In a screw fastening robot, a servo drives a ball screw through a 5M HTD belt, 10 mm wide and 320 mm long. The pulley wanted sits on the motor; the screw's pulley has 28 teeth and stands 95 mm away. Distances count forward from the motor's mounting plate: the belt runs from 10 to 20 mm, and the plain 14 mm shaft ends at 24 mm.

The shaft has no key. It is gripped by a slit pair of taper rings, 14 x 18 x 6.3 mm, which a flange with a 17.8 mm nose, 4 mm long, squeezes from the front. That flange is 44 mm across and has four M4 screws on a 26 mm circle. Peak torque is 1.9 N m at up to 3,500 rpm. Yearly need: 300.

Belt length fixes the tooth count: 2 x 95 + (24 + 28) x 5/2 = 320 mm, so this pulley has 24 teeth. I turn it from 6061-T6, mill the grooves and anodise it with the fits masked. The groove tips are rounded to 0.45 mm, to clear the root fillets of the belt's teeth.

The toothed face is 12 mm wide for the 10 mm belt. Behind it a 44 mm rim guides the belt; in front, the pressure flange does the same, so no second rim is needed.

The bore is 14 mm at the back, which centres the pulley, and 18 mm in front for the rings. Its step leaves 9 mm of depth. Rings and nose need 10.3 mm, so a 1.3 mm gap stays under the flange and its force goes into the grip.

The four M4 threads lie in line with tooth grooves, where 1.3 mm of metal remains outside them. At peak torque the belt pulls only 1.9 / 0.019 = 100 N.

The model, in CadQuery:

```python
"""Motor pulley. z runs forward from its back face, which stands 1.5 mm in front of the motor's mounting plate."""

import math
import cadquery as cq

PITCH = {3: 0.5, 4: 0.7, 5: 0.8, 6: 1, 8: 1.25}
LEAD_IN = 0.5
BELT_PITCH = 5
MOTOR_TEETH = 24
PULLEY_FACE = 12
GROOVE_W = 3.2
GROOVE_DEPTH = 2.2
GROOVE_TIP_R = 0.45
MOTOR_PULLEY_D = MOTOR_TEETH * BELT_PITCH / math.pi - 1.14
PULLEY_HUB = 7.5


def toothed_wheel(d, teeth, z):
    """Round-bottomed HTD 5M grooves; their tips are rounded to clear the root fillets of the belt's teeth."""
    return (
        cq.Workplane("XY", origin=(0, 0, z))
        .circle(d / 2)
        .extrude(PULLEY_FACE)
        .polarArray(d / 2 - GROOVE_DEPTH + 3, 0, 360, teeth)
        .slot2D(6, GROOVE_W)
        .cutBlind(PULLEY_FACE)
        .edges("|Z")
        .filter(lambda e: math.hypot(e.Center().x, e.Center().y) > d / 2 - 1e-3)
        .fillet(GROOVE_TIP_R)
    )


def tap(body, m, depth):
    """A blind thread, with its core hole three pitches deeper."""
    return body.cboreHole(m - PITCH[m], m, depth, depth + 3 * PITCH[m])


hub = cq.Workplane("XY").circle(30 / 2).extrude(PULLEY_HUB - 2)
flange = cq.Workplane("XY", origin=(0, 0, PULLEY_HUB - 2)).circle(44 / 2).extrude(2)

pulley = (
    hub.union(flange)
    .union(toothed_wheel(MOTOR_PULLEY_D, MOTOR_TEETH, PULLEY_HUB))
    .faces(">Z")
    .workplane(origin=(0, 0, 0))
    .cboreHole(14, 18, 9)
    .faces(">Z")
    .edges("%CIRCLE")
    .filter(lambda e: abs(e.radius() - 18 / 2) < 1e-3)
    .chamfer(LEAD_IN)
)

pressure_bolts = pulley.faces(">Z").workplane(origin=(0, 0, 0)).polarArray(26 / 2, 0, 360, 4)
result = tap(pressure_bolts, 4, 9)
```
